- One of two side members that reach forward from a lifting carriage to carry a patient and powered legs. Distances run backwards from the hip line; heights are from the guide rods' line.
- Carriage plate: edge-on, 16 mm thick, from 558 to 574 mm, with M8 threads in its edge at ±19 and ±57 mm.
- Cross member: edge-on, 16 mm thick, from 140 to 156 mm, with M6 threads at ±18 mm.
- Two 20 mm guide rods pass through at 180 and 280 mm and must not turn or slide. A flanged bush of 18 mm outside sits at 230 mm.
- A hip arm slides on the rods. At the narrowest setting it lies against the outer face, back to 305 mm, so nothing may stand out there.
- An M4 cable clip at 360 mm; a lever with M4 screws at 309 and 347 mm.
- It rides up and down in a guard slot that may be 20 mm wide at most, running gaps included.
- Load: 650 N down at the hip line, through the rods.
- 200 a year.

The guard slot limits thickness, so the strength has to come from height. I mill the boom from 12 mm 6061 plate, which leaves room for a running gap on each side.

It is 60 mm high at the rods and grows to 144 mm at the carriage, where the moment is 650 x 0.566 = 368 N m. The weakest section is at the rear rod, through its bore and the set screw hole that runs into it: 182 N m on 3,800 mm³ is 48 MPa. Behind that the depth outruns the moment, so a tapered window takes out weight.

The carriage plate's edge sits in a groove 3 mm deep and 16.1 mm wide. Its walls square the boom and share the moment with four M8 screws. The front screws have their heads sunk 6.5 mm. Rod seats are 20.03 mm, with lead-ins, and an M6 set screw from the edge holds each rod. One part serves both sides, turned over, so these screws come from above on the left boom and from below on the right.

CAD program (CadQuery, mm):

```python
"""Boom. X backwards from the hip line, Z outwards; Y from the guide rods' line, up on the left boom and down on the right. The carriage plate's edge sits in the groove."""

import cadquery as cq

CLEAR = {3: 3.4, 4: 4.5, 5: 5.5, 6: 6.6, 8: 9, 10: 11}
COUNTERBORE = {4: 8, 5: 10, 6: 11, 8: 15}
LEAD_IN = 0.5
COLUMN_Y = 640
POST = 60
POST_FRONT = COLUMN_Y - POST / 2
BLOCK_H = 30
STRIP_T = 6
CARRIAGE_T = 16
CARRIAGE_Y = POST_FRONT - STRIP_T - BLOCK_H  # its back
BOOM_T = 12
BOOM_FRONT = 140
BOOM_H = 60
BOOM_ROOT = 144
DADO = 3
DADO_LIP = 10
BOOM_BOLTS, CROSS_BOLTS = (-57, -19, 19, 57), (-18, 18)
ROD_D = 20
ROD_YS = (180, 280)
SCREW_Y = 230
SCREW_BUSH_D = 18
ROD_SEAT = ROD_D + 0.03  # F7
BOOM_CLIP_Y = 360
LEVER_Y = 328
LEVER_SCREWS = 38


def bored(d, length):
    """A seat right through, with a lead-in at each end."""
    r = d / 2
    return (
        cq.Workplane("XZ")
        .polyline([(0, 0), (r + LEAD_IN, 0), (r, LEAD_IN), (r, length - LEAD_IN), (r + LEAD_IN, length), (0, length)])
        .close()
        .revolve(360, (0, 0, 0), (0, 1, 0))
    )


def pair(span, x=0):
    return [(x - span / 2, 0), (x + span / 2, 0)]


back, neck, root = CARRIAGE_Y + DADO_LIP, 320, CARRIAGE_Y - 40
half = [(BOOM_FRONT, BOOM_H / 2), (neck, BOOM_H / 2), (root, BOOM_ROOT / 2), (back, BOOM_ROOT / 2)]
outline = (
    cq.Workplane("XY")
    .polyline([(x, -y) for x, y in half] + half[::-1])
    .close()
    .extrude(BOOM_T)
    .edges("|Z and (not <X) and (not >X)")
    .fillet(40)
)
window = (
    cq.Workplane("XY")
    .polyline([(385, -17), (root - 8, -44), (root - 8, 44), (385, 17)])
    .close()
    .extrude(BOOM_T)
    .edges("|Z")
    .fillet(14)
)
dado = (
    cq.Workplane("XY")
    .box(CARRIAGE_T + 0.1, 2 * BOOM_ROOT, DADO, centered=(True, True, False))
    .translate((CARRIAGE_Y - CARRIAGE_T / 2, 0, 0))
)

boom = (
    outline.cut(window)
    .cut(dado)
    .faces(">Z")
    .workplane(origin=(0, 0, 0))
    .pushPoints([(CARRIAGE_Y - CARRIAGE_T / 2, y) for y in BOOM_BOLTS])
    .hole(CLEAR[8])
    .pushPoints([(BOOM_FRONT + CARRIAGE_T / 2, y) for y in CROSS_BOLTS])
    .cboreHole(CLEAR[6], COUNTERBORE[6], 6.5)
    .pushPoints([(BOOM_CLIP_Y, 0), *pair(LEVER_SCREWS, LEVER_Y)])
    .hole(4)
)
for x in ROD_YS:
    boom = boom.cut(bored(ROD_SEAT, BOOM_T).translate((x, 0, 0)))
boom = boom.cut(bored(SCREW_BUSH_D, BOOM_T).translate((SCREW_Y, 0, 0)))

# set screws of the guide rods
set_screws = (
    cq.Workplane("XZ", origin=(0, BOOM_H / 2, 0))
    .pushPoints([(x, BOOM_T / 2) for x in ROD_YS])
    .circle(6 / 2)
    .extrude(BOOM_H / 2)
)

result = boom.cut(set_screws)
```
